When a child wrenches the roof deck of a transforming toy away from its torso, something must check it before the hinges suffer, yet stay idle while the toy moves normally. At the torso end it pivots in a pair of seats 2.7 mm wide, 2.1 to 4.9 mm either side of the centre plane, open on one side and covered by a slider 1.6 mm from the pivot's axis; at the deck end it meets a 2 mm steel pin, held between lugs 3.8 mm apart, whose distance from the pivot varies from 46.8 to 53.9 mm as the two swing past each other. It must pass a 4 mm wide slot in the slider and a 4.2 mm wide one in the torso's back, and hold about 40 N along its length, and 100,000 are needed a year.

The pin's distance changes by 7 mm, so a plain link would jam. A slot solves it: the pin can run from about 46.5 to 54.9 mm, a little beyond its normal travel at both ends, and only a wrenched deck reaches a stop.

The bar is 3 mm thick, which leaves 0.5 mm on each side in the slider's slot and 0.6 mm in the torso's, and 4.6 mm deep. Beside the 2.25 mm slot two strips remain, and 40 N gives 40 / (2 × 1.18 × 3) = 5.7 MPa.

At the other end two stub axles, 2.45 mm thick, are moulded on. They drop into the open seats, where the slider keeps them, so no separate pin is needed. Each carries 20 N about 1.75 mm from the bar's face: 35 N mm on 1.44 mm³, or 24 MPa.

Acetal takes this and slides on steel and ABS without grease. The mould parts in the middle of the thickness, so it needs no slides.

The part in OpenSCAD (millimetres):

```openscad
// Stay.

$fn = 96;

RUN = 2.25;
STAY_SLOT = [46.6, 54.8];  // the stay runs free in the cycle, and only checks a deck that is wrenched

near = STAY_SLOT[0];
far = STAY_SLOT[1];

half_width = 2.3;
thickness = 3;
pin_d = 2.45;
pin_length = 8.8;  // over both ends
eps = 0.01;

// A rectangle from a0 to a1 and b0 to b1, with its corners rounded.
module rect(a0, a1, b0, b1, r) {
    translate([a0 + r, b0 + r])
        offset(r = r)
            square([a1 - a0 - 2 * r, b1 - b0 - 2 * r]);
}

rotate([90, 0, 0]) {
    difference() {
        linear_extrude(thickness, center = true)
            rect(-half_width, far + half_width, -half_width, half_width, 2.2);
        linear_extrude(thickness + 2 * eps, center = true)
            rect(near - RUN / 2, far + RUN / 2, -RUN / 2, RUN / 2, 1.1);
    }

    // pins to the left and right
    cylinder(d = pin_d, h = pin_length, center = true);
}
```
